Yearly need is 400 of this hollow shaft, which carries the roll drive through a robot's forearm: 48 N m at peak, up to 1,660 rpm. From its rear end, a wheel with a 44 mm bore covers the first 34 mm and drives through a key 8 wide, 5 high and 16 mm long. A 45 x 75 x 16 mm ball bearing follows from 34 to 50 mm and alone holds the shaft endwise. A shaft seal for 45 mm runs at 668 to 675 mm, in a bulkhead with a 54 mm bore that the shaft must pass from behind. The reducer's sliding socket, 42 teeth of module 1, spans 695 to 723 mm. A 28 mm shaft turns inside at its own speed, and a 28 x 35 x 4 mm seal closes the gap at the front. There is grease at both ends.

Everything is strung along one axis, so the shaft steps to suit each neighbour in turn. It is turned from drawn C45 tube, 721 mm long, with a 34 mm bore that clears the inner shaft by 3 mm.

The wheel's seat is 44.04 mm and the bearing's 45.02 mm, both light presses. Ahead of the bearing the tube grows to 50 mm, which makes the shoulder and ends 1 mm short of the bulkhead, whose bore begins at 660 mm. It drops to 45 mm from 659 to 683 mm for the seal, and passes the bulkhead there with 4.5 mm all round.

The spline is hobbed on the last 26 mm, after a 12 mm neck for the hob to run out. That neck, 39 mm over 34 mm, sees 48 N m / 4,900 mm³ = 10 MPa. The thinnest place is under the keyway, with 2 mm of wall.

The front bore opens to 35 mm for the inner seal. Seal track and spline are hardened, and the journals are ground.

The part in FreeCAD (millimetres):

```python
"""R tube."""

import math
import FreeCAD as App
import Part
from FreeCAD import Vector

LEAD = 0.5  # lead-in chamfer of seats, spigots and shaft ends
SEAT_TIGHT = {15: 0.01, 25: 0.015, 35: 0.015, 45: 0.02}  # m5, under a ball bearing of that bore
HUB_TIGHT = {12: 0.02, 25: 0.03, 44: 0.04}  # a keyed hub on a ground shaft of that size
X, Z = Vector(1, 0, 0), Vector(0, 0, 1)


def polar(radius, angle):
    return radius * math.cos(math.radians(angle)), radius * math.sin(math.radians(angle))


def contour(steps, inside=False):
    """The (radius, z) of one side, with a lead-in on each outer corner."""
    sign = -1 if inside else 1
    points, z0 = [], 0
    for k, (d, z1) in enumerate(steps):
        r = d / 2
        first, last = (min(LEAD, sign * (d - steps[n][0]) / 2) if 0 <= n < len(steps) else LEAD for n in (k - 1, k + 1))
        points += [(r - sign * first, z0), (r, z0 + first)] if first > 0 else [(r, z0)]
        points += [(r, z1 - last), (r - sign * last, z1)] if last > 0 else [(r, z1)]
        z0 = z1
    return [p for p, q in zip(points, [None, *points]) if q is None or math.dist(p, q) > 1e-6]


FOREARM = 1225
R_REDUCER_LENGTH = 100
R_BEARING_BORE, R_BEARING_WIDTH = 45, 16  # 6009
TUBE_SEAL_BORE = 45
B_TUBE_SEAL_OUTSIDE, B_TUBE_SEAL_WIDTH = 35, 4
KEY_WIDTH, KEY_HEIGHT, KEY_LENGTH, KEY_IN_SHAFT = 8, 5, 16, 3
NOSE_X = 338
TUBE_SPIGOT_LONG = 85
R_BEARING_IN = 7
R_PLACE_X = -174  # from the wrist centre
R_TUBE_X = 226
R_BEARING_X = NOSE_X - TUBE_SPIGOT_LONG + R_BEARING_IN
SPLINE_MODULE, SPLINE_TEETH, SPLINE_WIDTH, SPLINE_BACKLASH = 1, 42, 26, 0.1
SPLINE_RADIUS = SPLINE_MODULE * SPLINE_TEETH / 2
SPLINE_TIP = SPLINE_RADIUS + SPLINE_MODULE
RUN_OUT = 12  # for the hob
R_TUBE_D = 50
R_TUBE_BORE = 34
R_TUBE_END = 44
R_SOCKET = 30
R_TUBE_LONG = FOREARM + R_PLACE_X - R_REDUCER_LENGTH - R_SOCKET + SPLINE_WIDTH - R_TUBE_X
B_SEAL_X = R_TUBE_X + R_TUBE_LONG - B_TUBE_SEAL_WIDTH - 1
R_TUBE_KEY = 16
R_HUB_D, R_SEAL_LONG, R_SPLINE_AT = R_TUBE_END + HUB_TIGHT[R_TUBE_END], 24, R_TUBE_LONG - SPLINE_WIDTH

# (diameter, where it ends) for each step
OUTSIDE = [
    (R_HUB_D, R_BEARING_X - R_TUBE_X),
    (R_BEARING_BORE + SEAT_TIGHT[R_BEARING_BORE], R_BEARING_X + R_BEARING_WIDTH - R_TUBE_X),
    (R_TUBE_D, R_SPLINE_AT - RUN_OUT - R_SEAL_LONG),
    (TUBE_SEAL_BORE, R_SPLINE_AT - RUN_OUT),
    (2 * SPLINE_TIP, R_TUBE_LONG),
]
INSIDE = [(R_TUBE_BORE, B_SEAL_X - R_TUBE_X), (B_TUBE_SEAL_OUTSIDE, R_TUBE_LONG)]
GROOVE_D = 39


def turned(profile):
    """Revolves a half section of (radius, z) about z."""
    # drawn toward +y, where the seam falls in a gap of the spline
    points = [Vector(0, r, z) for r, z in profile]
    return Part.Face(Part.makePolygon(points + points[:1])).revolve(Vector(0, 0, 0), Z, 360)


def flank(radius):
    """Half the angle that an involute tooth of 20 degrees fills at that radius."""
    pressure = math.radians(20)
    there = math.acos(min(SPLINE_RADIUS * math.cos(pressure) / radius, 1))
    return math.degrees((math.pi * SPLINE_MODULE - SPLINE_BACKLASH) / (4 * SPLINE_RADIUS) + math.tan(pressure) - pressure - math.tan(there) + there)


def teeth_outline(z, addendum=1.0):
    """A spur gear with a tooth on +x."""
    root, tip, pitch = SPLINE_RADIUS - 1.25 * SPLINE_MODULE, SPLINE_RADIUS + addendum * SPLINE_MODULE, 360 / SPLINE_TEETH
    half = flank(root)

    def point(radius, angle):
        return Vector(*polar(radius, angle), z)

    edges = []
    for k in range(SPLINE_TEETH):
        angle = k * pitch
        rising, falling = ([point(r, angle + side * flank(r)) for r in (root, (root + tip) / 2, tip)] for side in (-1, 1))
        edges += [
            Part.Arc(*rising).toShape(),
            Part.Arc(rising[-1], point(tip, angle), falling[-1]).toShape(),
            Part.Arc(*falling[::-1]).toShape(),
            Part.Arc(falling[0], point(root, angle + pitch / 2), point(root, angle + pitch - half)).toShape(),
        ]
    return Part.Face(Part.Wire(edges))


# A turned piece with its groove
tube = turned(contour(OUTSIDE) + contour(INSIDE, True)[::-1])
mouth = SPLINE_TIP + 0.5
z0, z1 = R_SPLINE_AT - RUN_OUT, R_SPLINE_AT
tube = tube.cut(turned([(GROOVE_D / 2, z0), (mouth, z0), (mouth, z1), (GROOVE_D / 2, z1)]))

# The keyway, from its floor toward +x
floor = R_TUBE_END / 2 - KEY_IN_SHAFT
side = KEY_WIDTH / 2
low, high = R_TUBE_KEY - KEY_LENGTH / 2, R_TUBE_KEY + KEY_LENGTH / 2
a, b = Vector(floor, -side, low + side), Vector(floor, -side, high - side)
c, d = Vector(floor, side, high - side), Vector(floor, side, low + side)
key_outline = Part.Wire([
    Part.LineSegment(a, b).toShape(),
    Part.Arc(b, Vector(floor, 0, high), c).toShape(),
    Part.LineSegment(c, d).toShape(),
    Part.Arc(d, Vector(floor, 0, low), a).toShape(),
])
tube = tube.cut(Part.Face(key_outline).extrude(X * KEY_HEIGHT))

# Cuts the gaps of the spline out of its blank
gaps = Part.makeCylinder(SPLINE_TIP + SPLINE_MODULE, SPLINE_WIDTH, Vector(0, 0, R_SPLINE_AT))
gaps = gaps.cut(teeth_outline(R_SPLINE_AT, 1.1).extrude(Z * SPLINE_WIDTH))

result = tube.cut(gaps)
Part.show(result)
```
